A flat, zigzag heat exchanger stands upright in the back wall of a freezer, before foam is poured round it. Two of these parts hold it from behind.

1. The exchanger has ten level passes of 14 mm copper tube, 90 mm apart.
2. In front of the passes stands a strip of rigid foam board, 30 mm wide and 860 mm long, ending 25 mm beyond the middle of the top and bottom passes. The tubes touch its rear face.
3. The steel back panel is 61.2 mm behind that face.
4. The part fills this distance, shuts every pass in against the front strip and bears half the exchanger's 35 N.
5. One side is at down to -60 °C and the other at room temperature, and the part must not become a cold bridge.
6. Poured foam must bond to it.
7. 800 a year.

It reaches from a very cold tube to the outer panel, so it has to insulate as well as the foam that will surround it. I make it from rigid polyurethane board of 40 kg/m³, bonded with polyurethane adhesive. The poured foam sticks to it and leaves no seam of another material.

The strip is 30 mm thick and 860 mm long to match the one in front, and 61.2 mm deep, so it touches the back panel.

Ten notches in the front edge take the passes. Each is 14.4 mm high and 14.2 mm deep, so the whole tube lies inside and the two strips meet between the passes. The round ends suit a router cutter and the tube alike.

The bonded face is (860 - 10 × 14.4) × 30 = 21,500 mm². With 17.5 N on it, the stress is below 0.001 MPa.

CAD program (CadQuery, mm):

```python
"""Outer spacer. It shuts each pass in against the front strip, and reaches the back panel.

x runs from the middle of the strip's thickness, y from the face of the freezer's door and z up from the middle of its cabinet.
The front strip's rear face is at y = 898, and the top pass at z = 450.
"""

import cadquery as cq

D = 960
T = 0.8
BACK = D - T
WALL = 120
LINER_T = 0.6
ROOM_Y = D - WALL
SHELL = (14, 1, 30)
PACK_Y = 905
PASSES = 10
PASS_PITCH = 90
COMB_T = 30
COMB_END = 25
COMB_PLAY = 0.4
COLD_Z = 450
PASS_Z = [COLD_Z - k * PASS_PITCH for k in range(PASSES)]
COMB_Y = (ROOM_Y + LINER_T, PACK_Y - SHELL[0] / 2, BACK)  # chamber's liner, joint with the front strip, back panel
COMB_L, COMB_Z = PASS_Z[0] - PASS_Z[-1] + 2 * COMB_END, (PASS_Z[0] + PASS_Z[-1]) / 2


def comb(front, back, heights, d):
    """A strip of board with a round-ended notch in its front edge for a tube at each height."""
    notches = (
        cq.Workplane("YZ")
        .pushPoints([(front, z) for z in heights])
        .slot2D(2 * d + COMB_PLAY, d + COMB_PLAY)
        .extrude(COMB_T / 2, both=True)
    )
    return (
        cq.Workplane("YZ")
        .center((front + back) / 2, COMB_Z)
        .rect(back - front, COMB_L)
        .extrude(COMB_T / 2, both=True)
        .cut(notches)
    )


result = comb(*COMB_Y[1:], PASS_Z, SHELL[0])
```
